The rear deck of a warehouse cart is the visible black surface round its controls. A metal plate lies under it and carries every fitting. Datum: centre line, midway between the cart's two pillars; x across, y to the tail, in mm.

- Front edge: meets a battery lid that ends at y = 93.
- Tail outline: (±275, 105), (±230, 240), (±185, 292).
- Fixing: M4 threads below at (±245, 155) and (±130, 279).
- Fittings that stand up through it, with their greatest diameters: buttons 28 at (-70, 145), (-15, 145) and (40, 145); switch 46 at (105, 145); socket 36 at (-130, 145); pull knob 32 at (-200, 185); aerial 10 at (160, 120); camera foot 52 at (0, 235).
- It must come off for repair without undoing any fitting.
- 5 to 35 °C, wiped clean, no load but a hand.
- 200 carts a year, one each.

Since the plate below carries the fittings, this is a cover only. I cut it from 3 mm black acrylic: the colour goes right through, the surface wipes clean, and the laser leaves a finished edge, so it needs no coating.

Every opening is larger than the widest part of its fitting: 30 mm for the buttons, 34 for the knob, 38 for the socket, 48 for the switch, 14 for the aerial and 54 for the camera's foot. The deck therefore lifts straight off over all of them once four screws are out.

Acrylic grows about three times as much as aluminium. Over the 490 mm between the side screws and 30 K, the difference is 490 x 30 x 0.000047 = 0.7 mm, or 0.35 at each end. Holes of 5.5 mm round M4 screws allow 0.75 mm each way, so the sheet is not strained at its screws. The front edge leaves a 1 mm seam to the lid.

The part in CadQuery (millimetres):

```python
"""Deck, drawn in its place on the cart: z = 0 is the floor."""

import cadquery as cq

HALF_WIDTH, BAY = 275, 105  # half the deck's width, and the y where its sides begin to taper
TAIL = [(HALF_WIDTH, BAY), (230, 240), (185, 292)]  # plan of the tail, right half
LIP_SCREW = 13
DECK_TOP = 400
DECK = 3
PLATE_TOP = DECK_TOP - DECK
PILLAR_LONG = 184
LID_BACK = PILLAR_LONG / 2 + 1
DECK_CAMERA_AT = (0, 235)
PEDESTAL_FOOT = 52
PANEL_Y = 145  # the controls stand behind the battery's lid
WHIP_AT, MAIN_SWITCH_AT, SERVICE_AT = (160, 120), (105, PANEL_Y), (-130, PANEL_Y)
BUTTONS_AT = [(x, PANEL_Y) for x in (-70, -15, 40)]  # reset, start, brake release
RELEASE_AT = (-200, 185)
Z = cq.Vector(0, 0, 1)


def on_lips(chain, shares):
    """Screw places LIP_SCREW inside the edges of a chain of corners: shares lists, for each edge, how far along it they stand."""
    corners = [cq.Vector(x, y, 0) for x, y in chain]
    places = [a + (b - a) * share + Z.cross((b - a).normalized()) * LIP_SCREW
              for a, b, some in zip(corners, corners[1:], shares) for share in some]
    return [(p.x, p.y) for p in places]


TAIL_PLAN = TAIL + [(-x, y) for x, y in TAIL[::-1]]
TAIL_SHARES = [(0.4,), (), (0.15, 0.85), (), (0.6,)]
DECK_REAR_SCREWS = on_lips(TAIL_PLAN, TAIL_SHARES)

deck = (
    cq.Workplane("XY", origin=(0, 0, PLATE_TOP))
    .polyline([(-HALF_WIDTH, LID_BACK + 1), (HALF_WIDTH, LID_BACK + 1), *TAIL_PLAN])
    .close()
    .extrude(DECK)
)

for diameter, places in (
    (5.5, DECK_REAR_SCREWS),  # wide, so that the acrylic can grow
    (30, BUTTONS_AT),
    (34, [RELEASE_AT]),
    (38, [SERVICE_AT]),
    (48, [MAIN_SWITCH_AT]),
    (14, [WHIP_AT]),
    (PEDESTAL_FOOT + 2, [DECK_CAMERA_AT]),
):
    deck = deck.pushPoints(places).circle(diameter / 2).cutBlind(DECK)

result = deck
```
